We need the plate that closes the tail of the robot's chassis tub and carries everything mounted there. Take x from the centre, positive to the robot's left, and z from the floor. The tub is 494 wide outside, with its floor at z 105 and an 8 mm outer bend. A tray lies on top at z 345.

On the plate go:
- a charging block, 200 x 50, centred at z 200, with M5 screws at x ±88 and 48 V charging terminals, 15 across, at x ±42
- four switches or sockets for 22.3 mm holes, at x ±100 and ±170, z 290
- two sonars of 16, at x ±222, z 230
- four bumper struts, M6, at x ±60 and ±200, z 125
- a charge guard, M4, at x ±42, z 305
- a cable bush for an 8 mm hole, at x -135, z 125

A bump can put 900 N on one strut. It works outdoors. 100 a year.

Apart from the struts' gussets, everything here is a flat pattern of holes, so I laser cut it from 3 mm 5052 sheet and weld it to the tub and the tray; this alloy bends and welds well and stands the weather. The lower corners have a radius of 9 to follow the tub's bend.

The charging terminals decide the largest opening, 144 x 30. It leaves at least 7.5 mm of air round each 15 mm terminal, while the block still overlaps the opening by 28 at the ends and 10 above and below, enough to seal on.

The block's screws get clinch nuts in 6.4 mm holes and the charge guard gets clinch studs, because 3 mm of aluminium is thin for threads. The struts get plain 6.6 mm holes for screws from inside. They sit 20 above the underside of the tub's 3 mm floor, so a bump acts 17 above the floor's top and would bend a bare plate. Over a strip 50 wide that would make 900 x 17 / (50 x 3² / 6) = 204 MPa, and beside a weld this alloy yields at about 90. So each strut has two gussets inside the tub, cut from the same 3 mm sheet, 12 to either side of its screw, 40 up the plate and 80 along the floor, welded to both. The plate then spans only 24 from weld to weld, which makes 900 x 24 / 8 / (40 x 3² / 6) = 45 MPa, half of what it bears. The 21 clear between two gussets leaves room for the screw's 10 mm head and its key.

The part in CadQuery (millimetres):

```python
"""Rear plate with its gussets, drawn flat: x is the brief's x, y is the height above the floor, and z runs into the tub from the plate's outer face."""

import cadquery as cq

CLEAR = {3: 3.4, 4: 4.5, 5: 5.5, 6: 6.6, 8: 9.0}
CLINCH = {3: (4.2, 6.3, 1.5), 4: (5.4, 7.9, 2.0), 5: (6.4, 8.7, 2.0), 6: (8.7, 11.0, 4.0)}  # shank, body, height
TUB_X = 247
TUB_Z = 105
TUB_T = 3
TRAY_Z = 345
SONAR_D = 16
REAR_EDGE_Z = 125
REAR_EDGE_LEAD_X = -135
REAR_STRUTS_X, REAR_SONAR_X, REAR_SONAR_Z = (60, 200), 222, 230
GUSSET_ASIDE, GUSSET_UP, GUSSET_L = 12, 40, 80  # from a strut's screw, up the plate and along the tub's floor
CONTACT_SIZE = (60, 30, 5)
CONTACT_X = 42
CONTACT_Z = 200
BLOCK_SCREW_X = 88
PANEL_HOLE, PORT_X, RESET_X, PORT_Z = 22.3, 170, -100, 290
PORTS = [(x, PORT_Z) for x in (-PORT_X, PORT_X, RESET_X, -RESET_X)]  # main switch, charge socket, reset button, brake release
GUARD, GUARD_AT = (70, 50, 40, 5), (0, 305)  # the charge guard
SMALL_BUSH_D = 8
UNIT_FLANGE = 14

REAR_SONARS = [(x, REAR_SONAR_Z) for x in (-REAR_SONAR_X, REAR_SONAR_X)]
REAR_STRUTS = [(hand * x, REAR_EDGE_Z) for hand in (-1, 1) for x in REAR_STRUTS_X]


def feet(size, about=(0, 0)):
    """Where the flanges of a small bought box are screwed down: two screws."""
    x = (size[0] + UNIT_FLANGE) / 2
    return [(about[0] + s * x, about[1]) for s in (-1, 1)]


contact_window = (
    cq.Sketch()
    .rect(2 * CONTACT_X + CONTACT_SIZE[0], CONTACT_SIZE[1])
    .vertices()
    .fillet(6)
)

part = (
    cq.Workplane("XY")
    .box(2 * TUB_X, TRAY_Z - TUB_Z, TUB_T, centered=(True, False, False))
    .translate((0, TUB_Z, 0))
    .edges("|Z and <Y")
    .fillet(9)
)
part = part.cut(
    cq.Workplane("XY", origin=(0, CONTACT_Z, 0)).placeSketch(contact_window).extrude(TUB_T)
)
part = (
    part.faces(">Z")
    .workplane(origin=(0, 0, 0))
    .pushPoints([(-BLOCK_SCREW_X, CONTACT_Z), (BLOCK_SCREW_X, CONTACT_Z)])
    .hole(CLINCH[5][0])
    .pushPoints(PORTS)
    .hole(PANEL_HOLE)
    .pushPoints(REAR_SONARS)
    .hole(SONAR_D + 0.2)
    .pushPoints(REAR_STRUTS)
    .hole(CLEAR[6])
    .pushPoints([(REAR_EDGE_LEAD_X, REAR_EDGE_Z)])
    .hole(SMALL_BUSH_D)
    .pushPoints(feet(GUARD, GUARD_AT))
    .hole(4)  # clinch studs M4
)

floor = TUB_Z + TUB_T
for x, _ in REAR_STRUTS:  # a pair behind each strut takes a bump into the tub's floor
    for aside in (-GUSSET_ASIDE, GUSSET_ASIDE):
        gusset = (
            cq.Workplane("YZ", origin=(x + aside, 0, 0))
            .polyline([(floor, TUB_T), (floor + GUSSET_UP, TUB_T), (floor, TUB_T + GUSSET_L)])
            .close()
            .extrude(TUB_T / 2, both=True)
        )
        part = part.union(gusset)

result = part
```
